The angler's thumb flicks this lever at the back of a reel to switch its reverse lock. Datum: the axis of the rod that it turns, and the body's rear face round that rod.
- Rod: 3.9 mm, standing 4.4 mm out of the face, knurled under the lever, with a flat 0.2 mm from its axis along that length.
- With the lever upright, the flat faces downward, 40° toward the side away from the crank.
- The lever swings 40° to each side and must stay on the rod without play.
- The body slopes forward above the rod: its edge is 4.3 mm forward of the face at 8 mm up, and 11.8 mm forward at 17.5 mm up.
- Thumb load 10 N, at least 15 mm from the axis.
- Rain, sun, cold hands. 50,000 a year.

Glass-filled nylon is stiff enough for a thin fin and tough enough to be pressed on, so the lever is moulded in it and painted. A slide forms the socket.

The fin is 3.2 mm thick, drafted both ways from its middle plane. It leans forward with the body's slope, stays about 2.5 mm behind it at the top, and ends 17.5 mm from the axis, where the thumb's 10 N make 175 N mm.

The hub is 7.6 mm across and closed at the rear, so the rod's end is covered. Its socket is D-shaped, turned by the 40° that the flat asks for, and 4.2 mm deep. It is 0.09 mm tighter than the rod, so the rod's knurl bites into the nylon and takes up the play without a screw. The hub starts 0.2 mm behind the body's face and so does not rub.

The model, in CadQuery:

```python
"""Lever, drawn upright: -Y is up and +Z is the crank's side.

X runs to the rear along the rod's axis; the body's rear face is at X = 24.8.
"""

from math import sqrt
import cadquery as cq

PRESS = 0.09  # interference of the socket on the rod
ROD_D = 3.9
ROD_ENDS = (29.2, -28)
CAM_FLAT = 0.2
LEVER_X = 25
LEVER_SWING = 40
LEVER_FIN = [(LEVER_X + 0.4, -3), (LEVER_X + 0.1, -5.5), (15.5, -17.5), (25, -17.5), (30, -3)]


def lever_socket():
    r = (ROD_D - PRESS) / 2
    flat = CAM_FLAT - PRESS / 2
    half = sqrt(r**2 - flat**2)
    return (
        cq.Workplane("YZ", origin=(LEVER_X, 0, 0))
        .moveTo(flat, -half)
        .threePointArc((-r, 0), (flat, half))
        .close()
        .extrude(ROD_ENDS[0] - LEVER_X)
        .rotate((0, 0, 0), (1, 0, 0), -LEVER_SWING)
    )


fin_profile = (
    cq.Sketch()
    .polygon([*LEVER_FIN, LEVER_FIN[0]])
    .vertices("<X")
    .fillet(0.8)
    .reset()
    .vertices(cq.selectors.NearestToPointSelector((25, -17.5, 0)))
    .fillet(1.2)
    .reset()
)
fin = cq.Workplane("XY").placeSketch(fin_profile).extrude(1.6, both=True, taper=4)

hub_profile = (
    cq.Sketch()
    .polygon([(LEVER_X, 0), (30.7, 0), (30.4, 3.8), (LEVER_X, 3.8), (LEVER_X, 0)])
    .vertices(">XY")
    .fillet(1.2)
    .reset()
)
hub = cq.Workplane("XY").placeSketch(hub_profile).revolve(360, (0, 0, 0), (1, 0, 0))

result = fin.union(hub).cut(lever_socket())
```
